Design the fixed face behind a robot's two cabinet doors. Datum: middle line, floor, front face; mm.

- Liner mouths behind: 306 wide, z 367–599 and 685–851. Door seals press on the face round them.
- Uprights: inner faces x ±176; M4 screws through them, 74 behind the face, z 420, 560, 770.
- Hinge arms, 8 high, pass from x 124 outwards; undersides z 346, 616, 662, 867.
- Latches: M3 pairs, 15 apart, round x −130, z 347 and 874. Their keepers, 12 high, enter at x −100, and their feet reach to x −77. Pull: 127 N.
- Cameras 60 wide look through at z 641–667 and above 889.5.
- M3 pairs, 16 apart, for switches: (−120, 622), (−120, 663), (147.5, 632.5), (147.5, 652.5).
- Tapping screws, 2.9, from behind: (±72, 642.5), (±135, 895); M3 from the front: (±20, 630), (±20, 878).
- Leads: ±56, z 642.5, in grommets for 12 mm holes.
- Top cover's M4 screws drop in from above to ±54, z 876.

Guests' hands pass it. 600 a year.

So many parts take their place from this face that it should be one piece, with all openings cut in one go; only the holes for clinch nuts are drilled. I laser-cut it from 2 mm stainless 304: the face is in sight and touched daily, and polishing rounds its edges without a coating that could chip.

The sheet is 344 mm wide and runs from z 316 to 908. Beside each mouth 19 mm remains, enough for the seal. Four flanges, two a side, are bent back 84 mm to lie against the uprights. They stiffen those narrow strips and carry clinch nuts for the M4 screws. On the hinge side they stand at z 395–585 and 720–851, between the hinge arms' cut-outs; on the latches' side they are longer, at z 360–585 and 720–861.

The latches' pull asks for that extra length. With flanges as short as on the hinge side, the lower latch would sit 48 mm below the end of its flange and the upper one 23 mm above. Taken by the bare strip of 19 x 2 mm alone, the pull of 127 N would give 127 x 48 / 12.7 = 480 N/mm² at the lower latch and 230 at the upper, and 304 yields at about 210. The longer flanges end 13 mm from each latch, where the same sum gives 130 N/mm²; no hinge arm is in their way there.

Those cut-outs are 12 mm high, which leaves an arm 2 mm above and below, and they run out through the edge. The keepers get openings of 36 x 16 mm. The slots for the top cover's screws are open upwards, so the cover can be lowered with its screws already in place. The mouths' corners have a 12 mm radius.

The model, in FreeCAD:

```python
"""Door frame. x = 0 is the middle line and z = 0 the floor; the front face lies at y = -166, and y grows toward the back."""

import math

import FreeCAD as App
import Part
from FreeCAD import Vector

BELT_Z = 642.5
CLIP_X = 54
FRONT_CLIP_Z = 876
BROW_SCREWS = [(-135, 895), (135, 895)]
BELT_SCREWS = [(-72, BELT_Z), (72, BELT_Z)]
SHEET = 2
LEAD_HOLE = (56, BELT_Z)
LEAD_GROMMET = (12, 8, 16, SHEET)
FRAME_X = 176
UPRIGHT_D = 20
UPRIGHT_YS = (-92, 40)
PORTAL_Y, PORTAL_ZS, PORTAL_LEGS, PORTAL_SCREW_ZS = -166, (316, 908), ((395, 585), (720, 851)), (420, 560, 770)
LATCH_LEGS = ((360, 585), (720, 861))  # the flanges on the latches' side end 13 from each latch, whose pull would bend a longer bare strip
MOUTH_W = 306
MOUTH_ZS = ((367, 599), (685, 851))
MOUTH_R = 12
NECK_T = 8
NECK_SCREW_XS = (130, 140)
NECK_ZS = ((346, 616), (662, 867))  # undersides of each door's two goosenecks
LATCH_ZS = (347, 874)
KEEPER_X = -100
LATCH_X = -130
LATCH_PITCH = 15
KEEPER_H = 12
SHUT_REEDS, OPEN_REEDS, REED_PITCH = [(-120, 622), (-120, 663)], [(147.5, 632.5), (147.5, 652.5)], 16
REED_PLACES = SHUT_REEDS + OPEN_REEDS
CAMERA = (60, 24, 17)
CAMERA_PITCH = 40
CAMERA_FOOT_ZS, CAMERA_WINDOW_ZS = (630, 878), ((641, 667), (889.5, 915))
CLEAR = {2.2: 2.6, 2.9: 3.4, 3: 3.4, 3.5: 4, 4: 4.5, 5: 5.5, 6: 6.6, 8: 9}
CLINCH_NUT_D = 5.4
SIDES = (1, -1)
BACK = Vector(0, 1, 0)


def pair(points):
    return [(s * p[0], *p[1:]) for p in points for s in SIDES]


def rounded(width, height, radius, at=(0, 0)):
    """A block as thick as the front sheet, with rounded corners. at: its middle in x and z."""
    block = Part.makeBox(width, SHEET, height, Vector(at[0] - width / 2, PORTAL_Y, at[1] - height / 2))
    return block.makeFillet(radius, [e for e in block.Edges if e.BoundBox.YLength > SHEET / 2])


def rod(at, way, d, length):
    return Part.makeCylinder(d / 2, length, at, way)


def flange(at, out, up, width, leg, t=SHEET):
    """A leg bent up from the edge of a sheet, with an inner radius of one thickness. at: the middle of that edge, on the face that lies outside the bend."""
    way = out.cross(up)
    start = at - way * (width / 2)

    def point(u, v):
        return start + out * u + up * v

    def bend(r):
        c = r * math.sqrt(0.5)
        return Part.Arc(point(0, 2 * t - r), point(c, 2 * t - c), point(r, 2 * t)).toShape()

    leg_lines = Part.makePolygon([point(2 * t, 2 * t), point(2 * t, leg), point(t, leg), point(t, 2 * t)])
    end_line = Part.makeLine(point(0, t), point(0, 0))
    section = Part.Wire([bend(2 * t), *leg_lines.Edges, bend(t), end_line])
    return Part.Face(section).extrude(way * width)


def holes(points, d):
    """Cutters for round holes in the front sheet."""
    return [rod(Vector(x, PORTAL_Y, z), BACK, d, SHEET) for x, z in points]


def open_slot(x, z, top, d):
    """Cutter for a slot with its round end about (x, z), open at the top."""
    r = d / 2
    arc = Part.Arc(Vector(x - r, PORTAL_Y, z), Vector(x, PORTAL_Y, z - r), Vector(x + r, PORTAL_Y, z)).toShape()
    lines = Part.makePolygon([Vector(x + r, PORTAL_Y, z), Vector(x + r, PORTAL_Y, top + d), Vector(x - r, PORTAL_Y, top + d), Vector(x - r, PORTAL_Y, z)])
    return Part.Face(Part.Wire([arc, *lines.Edges])).extrude(BACK * SHEET)


def in_line(at, pitch):
    return [(at[0] + s * pitch / 2, at[1]) for s in SIDES]


def mouth(level):
    low, high = MOUTH_ZS[level]
    return rounded(MOUTH_W, high - low, MOUTH_R, (0, (low + high) / 2))


edge, (low, high) = FRAME_X - 2 * SHEET, PORTAL_ZS
frame = rounded(2 * edge, high - low, 4, (0, (low + high) / 2))

cutters = [mouth(0), mouth(1)]
cutters += [rounded(100, NECK_T + 4, 2, (NECK_SCREW_XS[0] + 40, z + NECK_T / 2)) for zs in NECK_ZS for z in zs]
cutters += [rounded(36, KEEPER_H + 4, 2, (KEEPER_X + 13, z)) for z in LATCH_ZS]
cutters += [rounded(CAMERA[0] + 4, b - a, 2, (0, (a + b) / 2)) for a, b in CAMERA_WINDOW_ZS]
cutters += holes([*BELT_SCREWS, *BROW_SCREWS, *[p for z in LATCH_ZS for p in in_line((LATCH_X, z), LATCH_PITCH)], *pair([(CAMERA_PITCH / 2, z) for z in CAMERA_FOOT_ZS])], CLEAR[3])
cutters += holes([p for at in REED_PLACES for p in in_line(at, REED_PITCH)], CLEAR[3])
# the top's front screws stay in their clips, and are tightened with the upper door open
cutters += [open_slot(x, z, high, CLEAR[4]) for x, z in pair([(CLIP_X, FRONT_CLIP_Z)])]
cutters += holes(pair([LEAD_HOLE]), LEAD_GROMMET[0])  # for the belt lights' leads
frame = frame.cut(cutters)

flanges = []
for s, legs in zip(SIDES, (PORTAL_LEGS, LATCH_LEGS)):
    flanges += [flange(Vector(s * edge, PORTAL_Y, (a + b) / 2), Vector(s, 0, 0), BACK, b - a, UPRIGHT_YS[0] + UPRIGHT_D / 2 - PORTAL_Y) for a, b in legs]
frame = frame.fuse(flanges).removeSplitter()
frame = frame.cut([rod(Vector(-FRAME_X, UPRIGHT_YS[0], z), Vector(1, 0, 0), CLINCH_NUT_D, 2 * FRAME_X) for z in PORTAL_SCREW_ZS])

result = frame
Part.show(result)
```
